Electronics at the rear of a robot's hull are wired on the bench and lowered in together on one carrier. 100 carriers a year are needed.

Positions (x, y) in mm from its centre:
- Four posts, 14 mm high, with M6 threads, at (±38, ±194).
- Radio, contactor and fuse block: two M4 screws each at x ±40, with y -160, 108 and 162. Their feet are 3 mm thick.
- Circuit board, 90 × 210: six M3 screws at x ±40, with y -125, -25 and 75. Its underside stands 7 mm above the carrier.
- Room: 110 × 440 mm, reached from above through a hatch that is 428 mm wide along y.
- Load: under 2 kg in all, with shocks of about 70 m/s².
- Nothing may touch the hull floor. Inside a sealed hull, with condensation.

Shock on 2 kg is only 140 N, so threads decide the thickness, not strength. I take 5 mm plate: an M4 screw gets 5 mm of thread, and an 8 mm screw through a 3 mm foot ends flush underneath, clear of the floor.

The material is 5052 aluminium. It resists condensation without paint, spreads heat from the units, and is soft enough for pressed-in standoffs. Six 4.2 mm holes take these for the circuit board; a 12 mm standoff that starts flush with the underside leaves the board 7 mm above the plate.

The outline is a plain rectangle, 100 × 410 mm, with 6 mm corners. It is laser cut and then tapped, and it needs no bends, because the four posts hold it near its ends and it carries little. Their holes are 6.6 mm, which lets the plate settle on all four M6 threads.

The model, in build123d:

```python
"""Rear tray."""

from build123d import *

SIDES = (-1, 1)  # left, right
FREE = {3: 3.4, 4: 4.5, 5: 5.5, 6: 6.6, 8: 9, 10: 11, 12: 13.5}  # ISO 273 clearance holes


def mirrored(points):
    """Each point on the left and on the right of the x axis."""
    return [(x, side * y) for x, y in points for side in SIDES]


def about(centres, pattern):
    return [(x + u, y + v) for x, y in centres for u, v in pattern]


TRAY_T = 5
REAR_TRAY = (100, 410)
REAR_TRAY_SCREWS = mirrored([(-38, 194), (38, 194)])
VIDEO_RADIO_AT, BOARD_AT, CONTACTOR_AT, FUSE_AT = (0, -160), (0, -25), (0, 108), (0, 162)
UNIT_SCREWS = [(-40, 0), (40, 0)]
BOARD_HOLES = mirrored([(-40, 100), (40, 100)]) + [(-40, 0), (40, 0)]


def plate(size, thickness, corner, *patterns):
    """A flat rectangle with patterns of holes, each (diameter, places)."""
    with BuildPart() as sheet:
        with BuildSketch():
            RectangleRounded(*size, corner)
            for d, places in patterns:
                with Locations(places):
                    Circle(d / 2, mode=Mode.SUBTRACT)
        extrude(amount=thickness)
    return sheet.part


REAR_TRAY_TAPS = about([VIDEO_RADIO_AT, CONTACTOR_AT, FUSE_AT], UNIT_SCREWS)

result = plate(REAR_TRAY, TRAY_T, 6, (FREE[6], REAR_TRAY_SCREWS), (4, REAR_TRAY_TAPS), (4.2, about([BOARD_AT], BOARD_HOLES)))
```
